The back of a kitchen machine's cabinet needs a removable cover that also lets cooling air in to mains electrics.

Positions are measured from the body's left side (X) and the floor (Z), in mm.
- Side skins end at X 1 and X 749; other panels begin at Z 566.
- Below, a fixed sill reaches up to Z 180, its outer face level with this cover's inner face. Water running down must not get behind it.
- M4 fixing points at X 17, 234 and 734, each at Z 200 and 540, placed to about 0.5 mm. Their heads hold the cover 1 mm off the frame.
- The electrics lie between two uprights, at X 2 to 32 and X 219 to 249, under a cross rail at Z 551 to 581. Spray must not get in to them round the cover's edges.
- Two louvred filter guards, 150 square, sit outside at X 125, Z 285 and 445, on M4 screws 105 apart both ways.
- Airflow 135 m³/h in all. No finger may reach inside when a guard is off.
- No structural load; spray and grease. 300 a year.

A flat 0.8 mm sheet of stainless 304 is enough for a cover without load. Laser cutting makes the outline, screw holes and air slots in one operation, with no tool to pay for.

The sheet is 747 x 393.5 mm, which leaves 0.5 mm to the side skins and to the panels above. Its lower edge hangs 8 mm over the outside of the sill, so run-off drips clear.

Closed-cell foam tape, 6 x 1.5 mm, is stuck to the inner face round the electrics: at X 4 to 10 and X 240 to 246 from the sill up, and across the top at Z 556 to 562. The screws squeeze it to 1 mm against the frame, but only near themselves. Squeezed that far, it pushes back with some 0.2 N/mm. That would bow a 50 mm wide strip of this sheet by about 3 mm between screws 217 mm apart, and by 16 mm over 340 mm, yet the squeeze is only 0.5 mm. Midway the tape is hardly pressed, and spray that enters the seams can pass: as drawn, the cover misses this need.

The frame must get five more M4 points, and the cover holes to match: at Z 313 and 427 on both uprights, and at X 125, Z 540 on a lug under the cross rail. Over the 114 mm that then remain, the same strip bows only 0.2 mm, so the tape stays pressed. A spray test must then confirm the seal.

Six 5.5 mm holes take the M4 screws. The spare 1.5 mm absorbs scatter in the frame's fixing points, and the screw heads still cover the holes.

Each air inlet is four rings of 6 mm slots, too narrow for a finger, crossed by 4 mm spokes. One inlet opens about 5,600 mm², so the two pass 135 m³/h at some 3.4 m/s. Four 4.5 mm holes round each inlet hold its guard.

CAD program (build123d, mm):

```python
"""Lower rear cover, drawn lying flat: x and y are the body's X and Z, and z runs inward from the outer face."""

from build123d import *

WIDTH = DEPTH = 750
APRON = 566
TOWER = 250
THIN = 0.8
SKIN = 1
SEAM = 0.5
CLEAR = {3: 3.4, 4: 4.5, 5: 5.5, 6: 6.6, 8: 9, 12: 13}
RIVET_HEAD = 1
TUBE = 30
HALF = TUBE / 2
LEFT, MIDDLE, RIGHT = SKIN + RIVET_HEAD + HALF, TOWER - SKIN - HALF, WIDTH - SKIN - HALF
SILL = 180
SILL_LAP = 8
LOW_RIVETS = (200, 540)
LOW_HOLES = [(x, z) for x in (LEFT, MIDDLE, RIGHT) for z in LOW_RIVETS]
INLETS = [(TOWER / 2, z) for z in (285, 445)]
FAN = 120
FAN_PITCH = 105
GRILLE_RINGS, GRILLE_SLOT, GRILLE_SPOKE = (29, 38, 47, 56), 6, 4


def grille():
    """Ring slots of one air inlet, too narrow for a finger, with the screw holes of its guard."""
    with BuildSketch() as slots:
        for r in GRILLE_RINGS[::-1]:
            Circle(r)
            Circle(r - GRILLE_SLOT, mode=Mode.SUBTRACT)
        for angle in (45, 135):
            Rectangle(2 * FAN, GRILLE_SPOKE, angle, mode=Mode.SUBTRACT)
        with GridLocations(FAN_PITCH, FAN_PITCH, 2, 2):
            Circle(CLEAR[4] / 2)
    return slots.sketch


def span(x, y, mode=Mode.ADD):
    """A rectangle between pairs of coordinates, in the sketch that is being built."""
    with Locations((sum(x) / 2, sum(y) / 2)):
        Rectangle(x[1] - x[0], y[1] - y[0], mode=mode)


def pierce(points, d):
    with Locations(*points):
        Circle(d / 2, mode=Mode.SUBTRACT)


with BuildPart() as cover:
    with BuildSketch() as flat:
        span((SKIN + SEAM, WIDTH - SKIN - SEAM), (SILL - SILL_LAP, APRON - SEAM))
        fillet(flat.vertices(), 2)
        pierce(LOW_HOLES, CLEAR[5])
        with Locations(*INLETS):
            add(grille(), mode=Mode.SUBTRACT)  # cooling air comes in here, through louvres and filters
    extrude(amount=THIN)

result = cover.part
```
